We need the upper body of a toy rat that must pass for a furry animal in close-up photos. 100,000 a year. Datum: x back from the nose, y to the right, z up from the floor, in mm.

- Chassis towers at (72, ±23.4) and (145, ±11.5). Each has a recess 4.7 wide and 0.8 deep with its floor at z 18, and a 2.2 tapping screw that comes up 5.1 past it.
- Eye lenses, 5.2 across with 8.2 flanges, at (33.3, ±13.9, 33.6), looking along (−0.4, ±0.83, 0.39).
- Ear pegs, 3.2 square and 2.8 long, at (51.5, ±15.5, 41.8), leaning 40° outward.
- Infrared receiver with a 5 mm lens at (157.2, 0, 25.5), facing back. It needs a wide view.
- Tail neck, 7.4 across, leaving at z 15.4.
- Castor pivot: its point pushes up at (62, 0, 28.6).
- Gearbox top at (128.8, 0, 41.6).

Loads: 50 N from a hand on the back, and a 0.85 m drop of the 120 g rat. Loose wires run under the roof.

The shape is doubly curved, needs surface detail and is wanted in large numbers, so it is injection moulded, in ABS for the drop. It is open at the bottom and draws downward. The flanks lean for draft, and the swellings of cheek, shoulder and haunch run down to the rim, so nothing hooks there. Side cores form the holes for eyes, ears and receiver.

The wall is 1.6 mm. Fur strokes are set at most 0.22 mm deep, but each is a straight cut: where the skin bulges most along it, on forehead and rump, it goes nearly 0.3 mm deep, which leaves about 1.3 mm. They get shallower on steep flanks, so that they also draw.

Four 4.4 mm bosses enter the tower recesses, each tied to the flank by a rib. A crossed rib ends at z 41.9, 0.3 mm above the gearbox, so a hand on the back soon bears on that and not on the roof alone. A 3.2 mm post meets the castor's point.

The eyes get flat pads inside for gluing their flanges. The receiver's hole flares to 9.4 mm for its view. Two forks under the roof hold the wires.

The part in build123d (millimetres):

```python
"""Body shell."""

import math
import random
from bisect import bisect
from functools import cache
from itertools import accumulate
from itertools import product as product_of
from build123d import *

WALL = 1.6
DRAFT = 1
BORE_DRAFT = 0.6
PILOT = 1.7
BOSS = 4.4
ARCHES = [(17, 12.5, -1.2, -3, 1.9), (18, 12.8, -0.6, 9, 1.9), (19, 13.2, 0, 19, 1.9), (20, 13.6, 4, 24.5, 2), (21.5, 14.2, 10.5, 29.5, 2.2),
          (23.5, 15, 17.5, 33.5, 2.3), (27, 16.4, 25, 40.5, 2.3), (32, 18.4, 32, 47, 2.3), (42, 22.5, 43, 51, 2.4), (52, 25.5, 52, 51, 2.4),
          (62, 27.5, 62, 51, 2.3), (72, 30, 73, 54, 2.25), (85, 32, 85, 59.5, 2.05), (100, 33, 100, 63, 2), (109, 32.5, 115, 61.5, 2.1),
          (114, 32, 132, 57, 2.3), (116, 31.5, 144, 49.5, 2.1), (117, 31.5, 153, 37, 1.9), (118, 31.5, 158, 22, 1.8), (119, 31.5, 159.5, 9, 1.8),
          (120, 31.5, 160.5, -3, 1.8)]
ARCH_FEET_Z = -4
SKIN_LEAN = 0.035  # draft of the flanks
SWELLS = [(40, 22, 15, 13, 1), (74, 13, 11, 19, 2), (125.5, 21, 15, 19, 3.6)]  # cheek, shoulder, haunch: x, z, half length, height, rise
SWELL_TRAIL = 1.9  # how much longer they are behind than in front
RIM = [(-4, 18), (0, 17.5), (3.5, 16), (7, 12.2), (12, 10.8), (19, 11), (25, 12.8), (31, 14.2), (42, 12.5), (53, 11), (65, 9), (75, 7), (85, 6.4),
       (95, 6.5), (103, 8.5), (112, 9.6), (125, 8.7), (138, 10.5), (150, 10.5), (165, 10)]  # the shell's lower edge: x, z
FUR_TRIES, FUR_SPACING = 16000, 1.2  # a stroke is laid wherever a try finds room
FUR_LENGTH, FUR_WIDTH, FUR_DEPTH = (5, 11), 0.8, 0.22
FUR_FADE, FUR_SHALLOWEST = 1.1, 0.06  # on steep flanks a stroke's upper side widens and it grows shallower, so that it leaves the mould
GATE_AT = (100, 0, 63)  # the skin is left smooth where the mould feeds it
EYE_AT, EYE_LOOKS = (33.3, -13.9, 33.6), (-0.4, -0.83, 0.39)
EYE_D = 5.2
EYE_FLANGE = 8.2
EYE_SEAT = 2.1
EYE_SOCKET = 8
EYE_PAD, EYE_LAND = (11, 1.8), 0.3  # the lens's flange is glued on a pad that runs out into the wall: radius, rise
EAR_AT = (51.5, -15.5, 41.8)
EAR_AXIS = (-0.09, -0.64, 0.76)
EAR_PEG = (3.2, 2.8)  # square: side, length
SENSOR_AT, SENSOR_LOOKS, SENSOR_SEAT = (157.2, 0, 25.5), (0.97, 0, 0.25), 2.1  # above the tail root
SENSOR_FLARE, SENSOR_LAND = 9.4, 0.6  # the hole opens wide, so that the lens sees 65 degrees each way
WIRE_COMBS, COMB, COMB_SLOT = [(47, 42), (139, 44)], (1.2, 8), (1.8, 3.4)  # x and z of the forks that hold the shell's wires; thick, wide; slot: wide, deep
SENSOR_LENS = (5, 1.6, 2.7)
TAIL_Z, TAIL_NECK = 15.4, 7.4
TAIL = [(161, TAIL_Z, 3.7), (172.5, 15.5, 3.5), (183, 17, 3.3), (191.5, 20, 3.1), (198.5, 24.5, 3), (204, 32, 2.9), (206.7, 40, 2.8), (206, 46.5, 2.6),
        (203, 51.2, 2.5), (198.5, 53.2, 2.4), (193, 52.6, 2.3), (187.7, 49.4, 2.3), (184, 44.4, 2.2), (182.8, 38.3, 2.2), (184, 33, 2.1),
        (187, 29.7, 2), (190.4, 29.5, 2), (192.8, 30.6, 1.9)]  # x, z, radius
COLLAR_X = 152.5
TOWERS, TOWER_Z = [(72, 23.4), (72, -23.4), (145, 11.5), (145, -11.5)], 18
AXLE_X = 128
WHEEL_D = 24
AXLE_Z = WHEEL_D / 2
CASTOR_X = 62
STEM_TOP = 28.6
STEM_POST = 3.2
CASE_SCREWS, CASE_BOSS = [(11, 9.2), (0.8, 26.2), (-23.5, 6.4)], 6.8  # the gearbox's screw bosses: x and z from the rear axle, width; the second is the gearbox top
SUBTRACT = Mode.SUBTRACT
ON_BASE = (Align.CENTER, Align.CENTER, Align.MIN)


def tan(degrees):
    return math.tan(math.radians(degrees))


def post(d, z0, z1, mode=Mode.ADD, draft=BORE_DRAFT):
    """A round boss or hole that is d across at z0 and narrows toward z1."""
    end = d - 2 * abs(z1 - z0) * tan(draft)
    lower, upper = (d, end) if z1 > z0 else (end, d)
    with Locations((0, 0, min(z0, z1))):
        if draft:
            Cone(lower / 2, upper / 2, abs(z1 - z0), align=ON_BASE, mode=mode)
        else:
            Cylinder(d / 2, abs(z1 - z0), align=ON_BASE, mode=mode)


def socket(d, z0, z1):
    """A deep cored hole that opens at z0 with a lead-in, and narrows to d at z1."""
    mouth = d + 2 * abs(z1 - z0) * tan(BORE_DRAFT)
    post(mouth, z0, z1, SUBTRACT)
    post(mouth + 0.5, z0, z0 + math.copysign(0.3, z1 - z0), SUBTRACT, 45)


def pilot(z0, z1):
    """The hole for a tapping screw that enters at z0."""
    socket(PILOT + 0.06 - 2 * abs(z1 - z0) * tan(BORE_DRAFT), z0, z1)


def prism(outline, z0, z1, draft=0.0):
    """An outline drawn from z0 to z1, narrowing by the draft."""
    face = outline.faces()[0]
    if not draft:
        return Solid.extrude(face.moved(Location((0, 0, z0))), (0, 0, z1 - z0))
    solid = Solid.extrude_taper(face if face.normal_at().Z > 0 else -face, (0, 0, abs(z1 - z0)), draft)
    return (solid if z1 > z0 else solid.mirror(Plane.XY)).moved(Location((0, 0, z0)))


def block(x0, x1, y0, y1, z0, z1):
    return Solid.make_box(x1 - x0, y1 - y0, z1 - z0, Plane((x0, y0, z0)))


def oblong(x0, x1, y0, y1, radius=0.0):
    with BuildSketch() as sketch:
        with Locations(((x0 + x1) / 2, (y0 + y1) / 2)):
            RectangleRounded(x1 - x0, y1 - y0, radius) if radius else Rectangle(x1 - x0, y1 - y0)
    return sketch.sketch


def turned(profile, mode=Mode.ADD):
    """A section (radius, z) revolved about z."""
    add(Solid.revolve(Face(Wire.make_polygon([(r, 0, z) for r, z in profile])), 360, Axis.Z), mode=mode)


def curve(rows, run):
    """A smooth line through rows of numbers at the stations run, which never overshoots them."""
    steps = [b - a for a, b in zip(run, run[1:])]
    rates = [[(v - u) / h for u, v in zip(a, b)] for a, b, h in zip(rows, rows[1:], steps)]
    slopes = [rates[0], *([2 * p * q / (p + q) if p * q > 0 else 0 for p, q in zip(a, b)] for a, b in zip(rates, rates[1:])), rates[-1]]

    def at(s):
        k = min(max(bisect(run, s) - 1, 0), len(steps) - 1)
        h = steps[k]
        t = (s - run[k]) / h
        return [(1 + 2 * t) * (1 - t) ** 2 * a + t * (1 - t) ** 2 * h * p + t * t * (3 - 2 * t) * b + t * t * (t - 1) * h * q
                for a, b, p, q in zip(rows[k], rows[k + 1], slopes[k], slopes[k + 1])]
    return at


def side_cut(line, lift=0.0, smooth=False, reach=70):
    """All that lies under a line (x, z), right across the rat."""
    points = [Vector(x, -reach, z + lift) for x, z in line]
    top = [Edge.make_spline(points)] if smooth else Wire.make_polygon(points, close=False).edges()
    first, last = points[0], points[-1]
    rest = Wire.make_polygon([last, last + (reach, 0, 0), (last.X + reach, -reach, -reach), (first.X - reach, -reach, -reach), first - (reach, 0, 0), first], close=False)
    return Solid.extrude(Face(Wire([*top, *rest.edges()])), (0, 2 * reach, 0))


CREST = [0, *accumulate(math.dist(a[2:4], b[2:4]) for a, b in zip(ARCHES, ARCHES[1:]))]
arch = curve(ARCHES, CREST)
rim_height = curve([(z,) for _, z in RIM], [x for x, _ in RIM])


def skin(along, around):
    """The point that lies along mm down the crest line and around degrees up its arch from the left."""
    foot_x, half, crest_x, crest_z, fullness = arch(along)
    c, s = math.cos(math.radians(around)), math.sin(math.radians(around))
    reach = (abs(c) ** fullness + abs(s) ** fullness) ** (-1 / fullness)
    x, z, y = foot_x + (crest_x - foot_x) * reach * s, ARCH_FEET_Z + (crest_z - ARCH_FEET_Z) * reach * s, half * reach * abs(c) * (1 - SKIN_LEAN * reach * s)
    for at_x, at_z, length, height, rise in SWELLS:  # each runs down to the rim, so that the shell leaves its mould
        behind = max(x - at_x, 0) / length / SWELL_TRAIL
        inside = min(max((1.1 - math.hypot(min(x - at_x, 0) / length + behind, max(z - at_z, 0) / height)) / (0.65 + 0.25 * min(behind, 1)), 0), 1)
        y += rise * inside ** 2 * (3 - 2 * inside)
    return Vector(x, -math.copysign(y, c), z)


def skin_normal(along, around):
    return (skin(along + 1, around) - skin(along - 1, around)).cross(skin(along, around + 1.5) - skin(along, around - 1.5)).normalized()


@cache
def hide(depth=0.0):
    """The solid under the skin, or under a surface so far inside it."""
    arches, points = 52, 33
    stations = [(CREST[-1] * i / (arches - 1), [2 + 176 * j / (points - 1) for j in range(points)]) for i in range(arches)]
    wires = [Wire([Edge.make_spline([skin(s, a) - skin_normal(s, a) * depth for a in turns], parameters=list(range(points)))]) for s, turns in stations]
    parts = block(-20, 180, -50, 50, 2, 80).split(Shell.make_loft(wires).faces()[0], keep=Keep.ALL)
    return min(parts, key=lambda part: part.volume)


def seat(at, axis, side=-1, toward=(0, 0, 1)):
    """The frame of a fitting on the left side (-1), or its twin on the right (1): z along its axis, y toward a given way."""
    at, axis, toward = (Vector(v[0], -side * v[1], v[2]) for v in (at, axis, toward))
    return Plane(at, x_dir=toward.cross(axis), z_dir=axis).location


def eye_seat(side):
    return seat(EYE_AT, EYE_LOOKS, side)


def peg_seat(side):
    return seat(EAR_AT, EAR_AXIS, side)


SENSOR_SEAT_AT = seat(SENSOR_AT, SENSOR_LOOKS)


def gouge(ring, keel, top):
    """A pointed V-cut: its three corners lie just over the skin, and its keel under it."""
    return Solid(Shell([Face(Wire.make_polygon([end, ring[k], ring[k - 1]])) for end in (keel, top) for k in range(3)]))


def drafted_stroke(path, normal, lift):
    """The ring and keel of the deepest stroke along the path whose three sides all draw upward."""
    root, tip = path[0], path[-1]
    upward = normal.cross(tip - root).normalized()
    upward *= math.copysign(1, upward.Z)
    for hundredths in range(round(100 * FUR_DEPTH), round(100 * FUR_SHALLOWEST) - 1, -2):
        depth = hundredths / 100
        spread, base = 1 + lift / depth, root + normal * (lift + 0.1)
        for upper, deepest in product_of((FUR_WIDTH / 2, FUR_WIDTH, FUR_FADE), (1, 2, 3, 4)):
            lower = max(FUR_WIDTH - upper, FUR_DEPTH)
            ring, keel = [tip + normal * lift, base + upward * upper * spread, base - upward * lower * spread], path[deepest] - normal * depth
            sides = [(ring[k] - keel).cross(ring[k - 1] - keel).normalized() for k in range(3)]
            if all(side.Z * math.copysign(1, side.dot(ring[k - 2] - keel)) > tan(DRAFT) for k, side in enumerate(sides)):
                return ring, keel
    return None


@cache
def fur():
    """Gouges for the hair strokes of the left side: they lie from nose to tail, and sweep down over flank and legs."""
    coat, chance, laid, gouges = hide().faces().sort_by(SortBy.AREA)[-1], random.Random(7), [], []
    bare = [(Vector(EYE_AT), 6.2), (Vector(EAR_AT), 7.5), (Vector(SENSOR_AT), SENSOR_FLARE / 2 + 2), (Vector(TAIL[0][0], 0, TAIL_Z), 7.5), (Vector(GATE_AT), 2)]
    for tries in range(FUR_TRIES):
        u, v = chance.uniform(0.03, 0.5), chance.uniform(0.03, 0.97)
        middle, normal = coat.position_at(u, v), coat.normal_at(u, v)
        along, up = (100 * (coat.position_at(*step) - middle).length for step in ((u, v + 0.01), (u + 0.01, v)))
        on_leg = any(math.hypot((middle.X - x - 3) / length, (middle.Z - z + 5) / height) < 0.8 for x, z, length, height, _ in SWELLS[1:])
        droop = chance.gauss(0.8 if on_leg else -0.12 if middle.X < EAR_AT[0] - 8 else 0.25, 0.07) * min(7 * (0.5 - u), 1)
        length = FUR_LENGTH[1] - (FUR_LENGTH[1] - FUR_LENGTH[0]) * tries / FUR_TRIES  # long strokes first, short ones between them
        path = [coat.position_at(u - t * length * math.sin(droop) / up, v + t * length * math.cos(droop) / along) for t in (k / 6 - 0.5 for k in range(7))]
        line = [tuple(p) for p in path]
        if any(math.dist(line[3], other[3]) < FUR_LENGTH[1] and min(math.dist(p, q) for p in line[1:6] for q in other[1:6]) < FUR_SPACING for other in laid):
            continue
        if any(p.Z < rim_height(p.X)[0] + 1.3 or p.Y > -0.9 or any((p - at).length < r for at, r in bare) for p in path):
            continue
        root, tip = path[0], path[-1]
        bulges = [(p - root - (tip - root) * (k / 6)).dot(normal) for k, p in enumerate(path)]
        if max(bulges) < 0.2 + 0.25 * normal.Z and min(bulges) > -0.1 and abs((tip - root).length - length) < 1:  # no stroke cuts too deep
            stroke = drafted_stroke(path, normal, max(bulges) + 0.04)
            if stroke and all(corner.Y < -0.1 for corner in stroke[0]):  # none crosses the spine
                laid.append(line)
                gouges.append(gouge(*stroke, sum(stroke[0], Vector()) / 3 + normal))
    return gouges


def sensor_hole(length):
    lens = (SENSOR_SEAT_AT * Pos(0, 0, -SENSOR_SEAT)).position
    return Solid.make_cylinder(SENSOR_LENS[0] / 2 + 0.1, length, Plane(lens - (1.5, 0, 0), z_dir=(1, 0, 0)))


def shell_holes():
    """The holes for eyes, ears and sensor."""
    with BuildPart() as flare:
        throat, mouth, land = SENSOR_LENS[0] / 2 - 0.3, SENSOR_FLARE / 2, SENSOR_LAND - SENSOR_SEAT - 0.3
        turned([(0, land), (throat, land), (mouth, 0), (mouth + 0.4, 0.3), (mouth + 0.4, 2), (0, 2)])
    with BuildPart() as eye:
        hole, land = EYE_D / 2 + 0.05, EYE_LAND - EYE_SEAT
        turned([(0, -3.5), (hole, -3.5), (hole, land), (EYE_SOCKET / 2, 0), (EYE_SOCKET / 2 + 1.5, 1.5), (0, 1.5)])
    half = EAR_PEG[0] / 2 + 0.05
    return [*(eye.part.moved(eye_seat(side)) for side in (-1, 1)), *(block(-half, half, -half, half, -3.5, 3).moved(peg_seat(side)) for side in (-1, 1)), sensor_hole(7),
            flare.part.moved(SENSOR_SEAT_AT)]


def tail_notch():
    with BuildPart() as notch:
        with BuildSketch(Plane.YZ.offset(COLLAR_X)):
            with Locations((0, TAIL_Z)):
                Circle(TAIL_NECK / 2)
                Polygon((-TAIL_NECK / 2, 0), (-TAIL_NECK / 2 - 0.6, -10), (TAIL_NECK / 2 + 0.6, -10), (TAIL_NECK / 2, 0), align=None)
        extrude(amount=12)
    return notch.part


def eye_pad():
    with BuildPart() as pad:
        radius, rise = EYE_PAD
        turned([(0, -EYE_SEAT), (EYE_FLANGE / 2 + 0.3, -EYE_SEAT), (radius, rise - EYE_SEAT), (radius, 3), (0, 3)])
    return pad.part


def wire_comb(x, z):
    """A fork under the roof. The wires are pressed into its slot and fixed there with hot melt."""
    (thick, wide), (slot, deep) = COMB, COMB_SLOT
    fork = prism(oblong(x - thick / 2 - 0.1, x + thick / 2 + 0.1, -wide / 2, wide / 2), z + 12, z, 0.5)
    return fork - prism(oblong(x - thick, x + thick, -slot / 2 - 0.05, slot / 2 + 0.05), z - 1, z + deep, DRAFT)


@cache
def bare_shell():
    with BuildPart() as room:
        add(hide(WALL))
        for x, y in TOWERS:
            with Locations((x, y)):
                post(BOSS + 2 * 30 * tan(BORE_DRAFT), TOWER_Z + 30, TOWER_Z, SUBTRACT)
            add(prism(oblong(x - 0.65, x + 0.65, *sorted((y, y * 1.8))), TOWER_Z + 25, TOWER_Z + 2, 0.5), mode=SUBTRACT)  # a rib ties each boss to the flank
        x, z = AXLE_X + CASE_SCREWS[1][0], AXLE_Z + CASE_SCREWS[1][1] + CASE_BOSS / 2 + 0.3
        for along, across in ((3, 0.65), (0.65, 3)):  # a crossed rib hands a push on the back to the gear case and the wheels
            add(prism(oblong(x - along, x + along, -across, across), z + 19, z, 0.5), mode=SUBTRACT)
        add(block(-9, 9, -9, 9, -SENSOR_SEAT, 3).moved(SENSOR_SEAT_AT), mode=SUBTRACT)  # flat seat for the receiver
        add([*(eye_pad().moved(eye_seat(side)) for side in (-1, 1)), *(wire_comb(*at) for at in WIRE_COMBS)], mode=SUBTRACT)
        with Locations((CASTOR_X, 0)):
            post(STEM_POST + 2 * 25 * tan(BORE_DRAFT), STEM_TOP + 25, STEM_TOP, SUBTRACT)
    with BuildPart() as shell:
        add(hide())
        add(side_cut(RIM, smooth=True), mode=SUBTRACT)
        add(room.part, mode=SUBTRACT)
        with Locations(*TOWERS):
            pilot(TOWER_Z, TOWER_Z + 10)
        add([tail_notch(), *shell_holes()], mode=SUBTRACT)
    return shell.part


def joined_halves(*halves):
    """One solid from a left and a right half that meet at y = 0."""
    faces = ShapeList(face for half in halves for face in half.faces())
    return Solid(Shell(faces - faces.filter_by(Plane.XZ).filter_by_position(Axis.Y, -0.01, 0.01)))


with BuildPart() as left:
    add(bare_shell())
    split(bisect_by=Plane.XZ)
    add(fur(), mode=SUBTRACT)
with BuildPart() as shell:
    add(joined_halves(left.part, left.part.mirror(Plane.XZ)))

result = shell.part
```
